Please design the lid for the control box that a patient wears at the back of the waist. The box is open on its outer side: 204 × 82 mm outside, corners of 7 mm radius, walls 2 mm thick. Measured from the middle of the opening, it has four screw bosses of 10.5 mm diameter at (±95, ±34), piloted for 2.9 mm thread-forming screws. Three cable sockets sit inside one long wall, and their bodies come within 3.5 mm of the rim. The lid keeps hands and dust off the battery and circuit boards, and must not let the long walls bow inward when someone leans on them. It comes off for service, gets wiped down, and must not catch clothing. We need 30 a year, and there is no money for a mould.

Thirty lids a year without a mould means sintering in PA12, then smoothing and painting.

The plate repeats the box's outline, 204 × 82 mm with 7 mm corners, so no step catches cloth. It is 2.5 mm thick, and its outer edge has a 1 mm chamfer.

Two ribs under the plate, 156 mm long and 2 mm thick, lie 0.3 mm inside the long walls. They locate the lid across its width before the screws go in, and stop the walls from bowing inward. Lengthwise the lid is lined up by hand with the box's ends, and the screws then hold it. The ribs end at x = ±78, clear of the bosses, which begin at about x = ±90. Their depth is 3 mm: the sockets come within 3.5 mm of the rim, so 0.5 mm is left.

Four plain 3.4 mm holes pass the 2.9 mm screws, which form their threads in the box, so the lid needs no inserts.

CAD program (FreeCAD, mm):

```python
"""Box lid."""

import FreeCAD as App
import Part
from FreeCAD import Vector

CLEAR = {3: 3.4, 4: 4.5, 5: 5.5, 6: 6.6}
WALL = 2
BOX = (204, 82, 54)
BOX_R = 7
BOX_BOSSES = [(x, y) for x in (-95, 95) for y in (-34, 34)]


def bores(points, d, z0, z1):
    """Upright cylinders between two heights."""
    return [Part.makeCylinder(d / 2, z1 - z0, Vector(x, y, z0)) for x, y in points]


def block(x, y, z):
    """A box between two values on each axis."""
    size = [abs(v[1] - v[0]) for v in (x, y, z)]
    return Part.makeBox(*size, Vector(min(x), min(y), min(z)))


part = block((-BOX[0] / 2, BOX[0] / 2), (-BOX[1] / 2, BOX[1] / 2), (0, WALL + 0.5))
part = part.makeFillet(BOX_R, [e for e in part.Edges if e.BoundBox.ZLength > WALL])
part = part.makeChamfer(1, [e for e in part.Edges if e.CenterOfMass.z > WALL])
part = part.fuse([
    block((-78, 78), (s * (BOX[1] / 2 - WALL - 0.3), s * (BOX[1] / 2 - 2 * WALL - 0.3)), (-3, 0))
    for s in (-1, 1)
]).removeSplitter()
part = part.cut(bores(BOX_BOSSES, CLEAR[3], 0, 3))

result = part
Part.show(result)
```
